- Two of these in line carry a wrist drive through a robot's forearm; 800 a year.
- Datum: the tube's own rear end. It spans 452 mm, and each end sits 27 to 30 mm deep in a steel socket with a 30 mm bore and a 4 mm keyway.
- The keys are 18 mm long, 4 mm high and centred 16 mm from each end.
- Together with the sleeve that joins them, the two run over 950 mm between bearings at up to 3,300 rpm.
- The sleeve holds a bearing that steadies a 16 mm steel shaft turning inside at its own speed, up to 4,700 rpm, so the line must be stiff and straight. Sleeve and bearing weigh 0.37 kg. The socket at the wrist runs in two bearings 141 mm apart, the one at the motor in a single bearing.
- Around part of it turns a hollow shaft with a 35 mm bore.
- Torque 8.4 N m peak. One joint is parted when the wrist is changed.

Torque is no problem here: 8.4 N m gives 8,400 / 3,130 = 2.7 MPa. Whirling is what counts, and it asks for a large diameter with little weight. The sockets set 30 mm outside, and a 3 mm wall leaves 24 mm inside for the 16 mm shaft. Over 950 mm such a tube whirls at about 5,100 rpm, above the 3,300 rpm it runs at. That is with both ends free to tilt. The sleeve's weight will lower it, and so will the shaft that leans on its bearing: to about 3,700 rpm. If the wrist's socket holds its end rigidly, that rises again to about 5,400 rpm. The shaft's 4,700 rpm lies between the two and shakes the tube as well, so the line has to be tested with tube and shaft each brought slowly up to full speed, as the worst shaking may come below it.

I saw it from precision C45 tube. The stock's outside is good enough along the middle, so only the last 36 mm at each end are ground, to 29.94 mm. That slides into a 30 mm socket and covers its whole depth. The first 3 mm taper by 0.4 mm on the radius, which helps the end find its bore.

Each end has a key seat 2 mm deep. About 1 mm of wall remains under it, which suits a force of only 560 N.

CAD program (CadQuery, mm):

```python
"""Bend tube."""

import cadquery as cq

KEY4_LONG = (4, 18, 2)  # width, length, sunk: key to DIN 6885, but sunk 2 deep instead of 2.5
FOREARM = 1025
LINE_TUBE = 30
LINE_TUBE_WALL = 3
TUBE_END = 29.94
TUBE_END_L = 36
TUBE_FROM = -75
TUBE_TO = FOREARM - 171
TUBE_GAP = 25
TUBE_KEY = 16
HALF_TUBE = (TUBE_TO - TUBE_FROM - TUBE_GAP) / 2


def ground_end(d, tip, way):
    """The ground end of a bar or tube, down to d, with a lead-in taper; way points into the bar."""
    return [(d / 2 - 0.4, tip), (d / 2, tip + 3 * way), (d / 2, tip + TUBE_END_L * way)][::way]


def key_seat(key, d, z):
    width, length, sunk = key
    return (
        cq.Workplane("YZ", origin=(d / 2 - sunk, 0, z))
        .slot2D(length, width, 90)
        .extrude(sunk + 1)
    )


bore = LINE_TUBE - 2 * LINE_TUBE_WALL
outline = [
    (bore / 2, 0),
    *ground_end(TUBE_END, 0, 1),
    (LINE_TUBE / 2, TUBE_END_L),
    (LINE_TUBE / 2, HALF_TUBE - TUBE_END_L),
    *ground_end(TUBE_END, HALF_TUBE, -1),
    (bore / 2, HALF_TUBE),
]
tube = cq.Workplane("XZ").polyline(outline).close().revolve(360, (0, 0), (0, 1))

for z in (TUBE_KEY, HALF_TUBE - TUBE_KEY):
    tube = tube.cut(key_seat(KEY4_LONG, TUBE_END, z))

result = tube
```
